Design the pin that hangs the gate on the stem of a manual vacuum valve. One goes into each valve, 600 a year, and it must come out again at service.

The stem ends in a fork 19 mm across, with a 9.2 mm slot in the middle. The gate's carrier, 8.8 mm thick, fits in the slot. Fork and carrier both have Ø8 mm eyes.

All the closing force passes through this pin. It is usually 1 kN, but a person hauling on the wheel at the shut stop can make it 8.2 kN.

From the fork's centre the body walls are 14.5 mm away at both ends of the pin. With the valve shut, the gate's round plates come within 8.5 mm of the pin's axis.

The pin sits in clean, dry vacuum at 1.3e-9 mbar, so no grease and no trapped gas. The valve is baked at 150 °C and may cool to -40 °C.

Bending governs this pin, more than shear. With 8.2 kN spread over the carrier and both fork cheeks, the moment is 4,100 × 4.85 = 19,900 N mm. On Ø7.96 mm that gives 19,900 / 49.5 = 400 MPa. 304 yields near 210 MPa and would bend, so I turn the pin from 17-4PH, which yields above 700 MPa when aged and is also stainless. Shear over two sections is only 82 MPa.

The diameter leaves 0.04 mm of play in the Ø8 mm eyes, so the pin slides in by hand and gas can get out.

A head, Ø11 x 1.5 mm, stops it on one side. On the other a 5 mm retaining clip sits in a groove that starts 19.1 mm from the head, just outside the fork. The groove's Ø5 mm neck therefore carries none of the closing force, and the pin comes out once the clip is off.

Overall it is 22.7 mm long, within the 29 mm between the walls. The head's 5.5 mm radius clears the gate plates by 3 mm.

The model, in FreeCAD:

```python
"""Stem pin."""

import FreeCAD as App
import Part
from FreeCAD import Vector

CLIP_PLAY = 0.05
CLIP = (5, 11, 0.7)
EYE_D = 8
FORK_T = 19
PIN_D, PIN_L, PIN_HEAD, PIN_CLIP = EYE_D - 0.04, 21.2, (11, 1.5), FORK_T + 0.1


def rod(d, height, z=0):
    return Part.makeCylinder(d / 2, height, Vector(0, 0, z))


def ring(outside, inside, height, z=0):
    return rod(outside, height, z).cut(rod(inside, height, z))


def rims(p, *circles):
    """The round edges given as (diameter, height)."""
    return [e for e in p.Edges if isinstance(e.Curve, Part.Circle) for d, z in circles
            if abs(e.Curve.Radius - d / 2) < 0.001 and abs(e.Curve.Center.z - z) < 0.001]


p = rod(PIN_HEAD[0], PIN_HEAD[1], -PIN_HEAD[1])
p = p.fuse(rod(PIN_D, PIN_L)).removeSplitter()
p = p.makeChamfer(0.3, rims(p, (PIN_D, PIN_L)))
p = p.cut(ring(CLIP[1], CLIP[0], CLIP[2] + CLIP_PLAY, PIN_CLIP))

result = p
Part.show(result)
```
